At each end of a container truck a steel guide plate, 400 mm wide and 15 mm thick, stops the box lengthwise and leads it down. Measured from the ground, the plate starts at 1,450 mm, lies flat on the truck's headboard up to 1,700, stands free above that, and leans back by 18° from 1,865 to its tip at 2,065. A box that drifts on the crane's ropes may push on the tip with 50 kN. Design the stiffener that stands upright behind the plate; two share the load, each 150 mm from the plate's middle. A sheet-metal hood leaves 95 mm behind the plate's upright back. The truck works outdoors in salt air, and 240 stiffeners are needed a year.

The plate alone can't take the push: 50 kN × 365 mm = 18 kNm at the headboard's top edge, on a section modulus of 15,000 mm³, is over 1,200 MPa. Two ribs 90 mm deep and 15 mm thick, welded to its back, raise the modulus to about 87,000 mm³ and bring the stress to 210 MPa, which S355 bears. The depth leaves 5 mm to the hood.

I cut the rib flat by laser. Its front edge follows the plate's back, upright and then at 18°, with a small flat across the bend. The back edge stays upright, so 27 mm of width is left at the top, where the moment is small. The rib ends 10 mm under the plate's tip. Below 1,640 mm it tapers from 90 to 20 mm, because there the headboard already backs the plate. It stops 20 mm above the plate's foot.

CAD program (FreeCAD, mm):

```python
"""End guide rib."""

import math
import FreeCAD as App
import Part
from FreeCAD import Vector

DECK = 1700
GUIDE_T = 15
GUIDE_KNEE = 1865
GUIDE_TIP = 2065
GUIDE_FLARE = 18
END_GUIDE_FOOT = 1450
END_RIB_W = 90


def guide_rib(foot, width):
    """Outline of a rib behind a flared guide; x = 0 is the guide's back."""
    knee = GUIDE_KNEE - GUIDE_T * math.tan(math.radians(GUIDE_FLARE / 2))
    top = GUIDE_TIP - 10
    run = math.tan(math.radians(GUIDE_FLARE))
    return [(0, foot), (width, foot), (width, top), ((top - knee) * run, top), (10 * run, knee + 10), (0, knee - 10)]


corners = guide_rib(END_GUIDE_FOOT + 20, END_RIB_W)
points = [corners[0], (20, END_GUIDE_FOOT + 20), (END_RIB_W, DECK - 60), *corners[2:]]
outline = Part.makePolygon([Vector(x, -GUIDE_T / 2, z) for x, z in points + points[:1]])
plate = Part.Face(outline).extrude(Vector(0, GUIDE_T, 0))

result = plate
Part.show(result)
```
